Inside the hollow foot of a robot, a loose loop of cables, under 10 kg, twists to and fro as the arm turns. It needs a floor to lie on, and the foot must be shut from below. The foot's underside is 10 mm above the ground, with a round opening of 624 mm and six M6 threads, 12 mm deep, on a 664 mm circle about the same centre. The foot's nearest outer edges are 356 mm from that centre. Water that condenses inside must get out. Quantity: 300 a year.

A flat disc does the whole job, so it is laser-cut from S235 sheet and painted, with no bends and no tooling.

It is 690 mm across. That laps the opening by 33 mm all round, leaves metal outside the screw holes, and stays 11 mm inside the foot's edge.

The height is what counts: 2 mm of sheet and the 6 mm head of an M6 cap screw make 8 mm, so 2 mm remain above the ground. Six 6.6 mm holes match the threads. A 20 mm hole in the middle drains the foot.

The model, in FreeCAD:

```python
"""Harness tray, drawn upside down: z = 0 lies against the foot, and the screw heads bear on z = 2. BASE_TRAY_HOLES are the foot's threads, placed from the ground."""

import math
import FreeCAD as App
import Part
from FreeCAD import Vector

CLEARANCE = {3: 3.4, 4: 4.5, 5: 5.5, 6: 6.6, 8: 9, 10: 11, 12: 13.5, 16: 17.5, 20: 22, 24: 26}


def polar(r, angle, about=(0, 0)):
    return about[0] + r * math.cos(math.radians(angle)), about[1] + r * math.sin(math.radians(angle))


def bolt_circle(d, count, start=0):
    return [polar(d / 2, start + 360 * k / count) for k in range(count)]


TRAY_D, TRAY_T, TRAY_DRAIN = 690, 2, 20  # shuts the foot from below; the loop of cables lies on it
BASE_TRAY_HOLES = bolt_circle(664, 6)
TRAY_HOLES = [Part.makeCylinder(CLEARANCE[6] / 2, TRAY_T + 2, Vector(x, y, -1)) for x, y in BASE_TRAY_HOLES]

tray = Part.makeCylinder(TRAY_D / 2, TRAY_T)
tray = tray.cut([*TRAY_HOLES, Part.makeCylinder(TRAY_DRAIN / 2, TRAY_T + 2, Vector(0, 0, -1))])

result = tray
Part.show(result)
```
